- Closes a folding quadcopter arm over its motor and leads. 800,000 a year.
- Datum, mm: fold axis x = 0; arm's top face z = 0.
- Arm: 4.8 wide; knuckle ⌀7; ⌀8.2 pod at x 15.4; lead channel 2.7 wide between. On the pod's far side is a barb 1.6 wide, 0.45 proud, z −2.4 to −0.8.
- Pivot post: ⌀3.4, entering from above. Two ⌀0.55 leads rise beside it, 112° round from the arm. The body's lug lies above z 1.2.
- Motor: ⌀6, top at z 4.15, with a ⌀2.2 boss 0.5 high; needs air.
- Propeller hub: from z 5.8.
- A removable blade guard slides on from the far end and grips ⌀8.2. It has side rails 4.2 long, |y| 3.6–4.1, z 3.4–4.3, and a front key 1 wide that reaches in to radius 3.2 and up to z 4.3.
- Hold the motor down against at least 15 N when a propeller is pulled off.

The cover has to snap on without screws and hold the motor down. It is a 1 mm ABS lid with an 8.2 mm cap whose roof stops the motor after 0.25 mm.

A loop at the far end snaps over the arm's barb. A short loop would be stiff, so slits 0.8 mm wide run up beside it and let it hang from the cap's roof. Two straps beside its eye, each 1.15 × 1.15 mm, carry the pull: 15 / 2.65 = 6 MPa in tension. Bending is still to be tested, and so is a tight propeller, which may need a harder pull. At the other end the body's lug keeps the lid down, and a spigot in the lead channel locates it.

Four windows in the cap let the motor's heat out. Grooves in both sides take the guard's rails, and a slot in front takes its key under the roof. The eye, slot and grooves all open toward the far end, so a single slide in the mould forms them.

At the knuckle, a 3.7 mm hole clears the pivot post and a curved slot beside it passes the leads.

CAD program (CadQuery, mm):

```python
"""Arm cover."""

import math
import cadquery as cq

ARM = 15.4  # fold axis to rotor axis
CORNERS = (45, 135, 225, 315)
WALL = 1.05
DRAFT = 0.6
PLAY = 0.1
PIVOT_D = 3.3
PIVOT_PLAY = 0.2
LEAD_IN = 0.3
ARM_SPLIT = 18.7
ARM_TOP = 19.7
ARM_W = 4.8
KNUCKLE_R = 3.5
POD_R = 4.1
POD_TOP = 24.15
DUCT_REACH = 4
BARB_W = 1.6
BARB_Z = 16.3
BARB_TOP = 17.9
LOOP_W, LOOP_T, LOOP_Z = 4.1, 1.15, 15.3
LOOP_SLIT = 0.8  # frees the cap's front, so that the loop springs from the roof
CAP_HOLE_D, CAP_RING_D, CAP_RING_H, VENT_W, VENT_Z = 3.2, 4.6, 0.2, 2, 20.5
GROOVE_Y, GROOVE_Z = 3.5, 22  # in both sides of the cap, for the guard's rails
LEAD_ANGLE, LEAD_SPAN, LEAD_R = 112, 48, 2.5  # the leads' closed slot beside the pivot
SPIGOT_L, SPIGOT_H = 1.2, 1.8  # locates the cover in the channel
RAIL_L = 4.2
GUARD_KEY_W = 1
MOTOR_D = 6
CAP_Z = POD_TOP - WALL


def lean(height, angle=DRAFT):
    return abs(height) * math.tan(math.radians(angle))


def drafted_block(x0, x1, y0, y1, wide, narrow, angle=DRAFT):
    """A rectangular block from the level wide to the level narrow, with draft."""
    length, width, inset = abs(x1 - x0), abs(y1 - y0), 2 * lean(narrow - wide, angle)
    return (
        cq.Workplane("XY", origin=((x0 + x1) / 2, (y0 + y1) / 2, wide))
        .rect(length, width)
        .workplane(offset=narrow - wide)
        .rect(length - inset, width - inset)
        .loft(ruled=True)
    )


def peg(d, wide, narrow, at=(0, 0), angle=DRAFT):
    """A round post or core pin that has the diameter d at the level wide."""
    height = narrow - wide
    cone = cq.Solid.makeCone(d / 2, d / 2 - lean(height, angle), height, cq.Vector(*at, wide))
    return cq.Workplane(obj=cone)


def sector(inner, outer, start, end, height):
    """A part of a ring, anticlockwise from the angle start to the angle end."""

    def point(r, angle):
        return r * math.cos(math.radians(angle)), r * math.sin(math.radians(angle))

    middle = (start + end) / 2
    return (
        cq.Workplane("XY")
        .moveTo(*point(inner, start))
        .lineTo(*point(outer, start))
        .threePointArc(point(outer, middle), point(outer, end))
        .lineTo(*point(inner, end))
        .threePointArc(point(inner, middle), point(inner, start))
        .close()
        .extrude(height)
    )


def cap_room():
    """The motor's room in the cap, about the rotor axis; z = 0 is the cover's underside."""
    roof = CAP_Z - ARM_SPLIT
    return peg(MOTOR_D + 0.2, 0, roof).union(peg(CAP_HOLE_D, roof, POD_TOP + CAP_RING_H - ARM_SPLIT))


def cap_windows():
    """Four windows; a slit runs on from each front one, so that the loop hangs from the roof on a long spring."""
    inner, outer, top = MOTOR_D / 2 - 0.25, POD_R + 1, POD_TOP - ARM_SPLIT
    windows = cq.Workplane("XY")
    for angle in CORNERS:
        window = drafted_block(inner, outer, -VENT_W / 2, VENT_W / 2, top, VENT_Z - ARM_SPLIT)
        windows = windows.add(window.rotate((0, 0, 0), (0, 0, 1), angle))
    windows = windows.combine()
    for side in (-1, 1):
        slit = drafted_block(inner, outer, -side * VENT_W / 2, side * (LOOP_SLIT - VENT_W / 2), top, 0)
        windows = windows.union(slit.rotate((0, 0, 0), (0, 0, 1), side * CORNERS[0]))
    return windows


def cap_openings(reach=POD_R + 2):
    """From the front: the loop's eye, the slot for the guard's key, and the grooves for its rails."""
    key, eye, roof = GUARD_KEY_W / 2 + PLAY, BARB_W / 2 + PLAY, CAP_Z - ARM_SPLIT
    cuts = [
        (POD_R - 0.5, -eye, eye, BARB_Z - PLAY - ARM_SPLIT, BARB_TOP + PLAY - ARM_SPLIT),
        (MOTOR_D / 2 - 0.25, -key, key, ARM_TOP - ARM_SPLIT, roof),
        (-RAIL_L / 2 - 0.3, -POD_R - 0.5, -GROOVE_Y, GROOVE_Z - ARM_SPLIT, roof),
        (-RAIL_L / 2 - 0.3, GROOVE_Y, POD_R + 0.5, GROOVE_Z - ARM_SPLIT, roof),
    ]
    openings = None
    for start, y0, y1, z0, z1 in cuts:
        opening = cq.Workplane("XY", origin=(start, y0, z0)).box(reach - start, y1 - y0, z1 - z0, centered=False)
        openings = openings.union(opening) if openings else opening
    return openings


def make_arm_cover():
    """Lid of the arm, with the cap over the motor and the snap loop."""
    thick, top, root = ARM_TOP - ARM_SPLIT, POD_TOP - ARM_SPLIT, ARM + POD_R
    loop_x0, loop_x1 = root + 0.03, root + 0.03 + LOOP_T
    spigot_w = ARM_W - 2 * WALL - PLAY

    cover = (
        cq.Workplane("XY")
        .circle(KNUCKLE_R)
        .extrude(thick)
        .union(cq.Workplane("XY").box(ARM - 1, ARM_W, thick, centered=(False, True, False)))
        .cut(cq.Workplane("XY").circle(PIVOT_D / 2 + PIVOT_PLAY).extrude(thick))
    )
    cover = cover.faces(">Z").edges(cq.selectors.RadiusNthSelector(0)).chamfer(LEAD_IN)
    cover = cover.cut(sector(1, LEAD_R, LEAD_ANGLE - LEAD_SPAN / 2, LEAD_ANGLE + LEAD_SPAN / 2, thick))

    pod = peg(2 * POD_R, 0, top, (ARM, 0)).faces(">Z").edges().chamfer(0.25)
    cover = cover.union(pod).union(peg(CAP_RING_D, top, top + CAP_RING_H, (ARM, 0), 30))

    spigot = drafted_block(
        ARM - DUCT_REACH - SPIGOT_L, ARM - DUCT_REACH + 0.05, -spigot_w / 2, spigot_w / 2, 0, -SPIGOT_H, 1
    )
    loop = drafted_block(loop_x0, loop_x1, -LOOP_W / 2, LOOP_W / 2, 0, LOOP_Z - ARM_SPLIT)
    loop_root = cq.Workplane("XY", origin=(root - 1, 0, 0)).box(
        loop_x1 - root + 1, LOOP_W, thick, centered=(False, True, False)
    )
    cover = cover.union(spigot).union(loop).union(loop_root)

    for tool in (cap_windows(), cap_room(), cap_openings()):
        cover = cover.cut(tool.translate((ARM, 0, 0)))
    return cover


result = make_arm_cover()
```
